- Raises a rocker key off the front of a white detector cover, so that a gloved hand finds it without looking.
- Datum: the centre of an 8 mm cable hole in the cover's front.
- The front is painted ABS, flat for 220 mm to each side, 38 mm up and 36 mm down to the cover's edge. Below that edge the next wall lies 8 mm further back, and a moving bumper can come up to 84 mm below the datum.
- The key is self-adhesive and 60 mm across. Its 3 mm lead leaves from the centre of its back.
- Finger pressure only; wiped with disinfectant.
- Quantity: 300 a year.

A flat plate with one hole does this job, so it is cut from 8 mm ABS sheet on a CNC router and needs no mould. It must not be laser-cut: ABS this thick melts and chars at the edge, and its fumes contain hydrogen cyanide. ABS is also what the cover is made of, so one adhesive and one paint suit both.

The 8 mm thickness is the step that a finger feels. The outline is a shield about 373 mm wide and 84 mm high, with lower corners of 90 mm radius and upper ones of 8 mm. It reaches 36 mm above the key's centre, which keeps it on the flat of the cover, and 48 mm below. Its lower edge therefore hangs 12 mm past the cover's, still 36 mm short of the bumper. The 60 mm key has at least 6 mm of pad round it.

The 8 mm hole continues the one in the cover and passes the key's lead.

The part in CadQuery (millimetres):

```python
"""Key pad. The raised shield round the lift key on the detector's front."""

import cadquery as cq

KEY_PAD = 8

result = (
    cq.Workplane("XY")
    .polyline([(-195, 36), (-130, -48), (130, -48), (195, 36)])
    .close()
    .extrude(KEY_PAD)
    .edges("|Z").edges(">Y").fillet(8)
    .edges("|Z").edges("<Y").fillet(90)
    .faces(">Z").workplane(origin=(0, 0, 0))
    .hole(2 * 4)
)
```
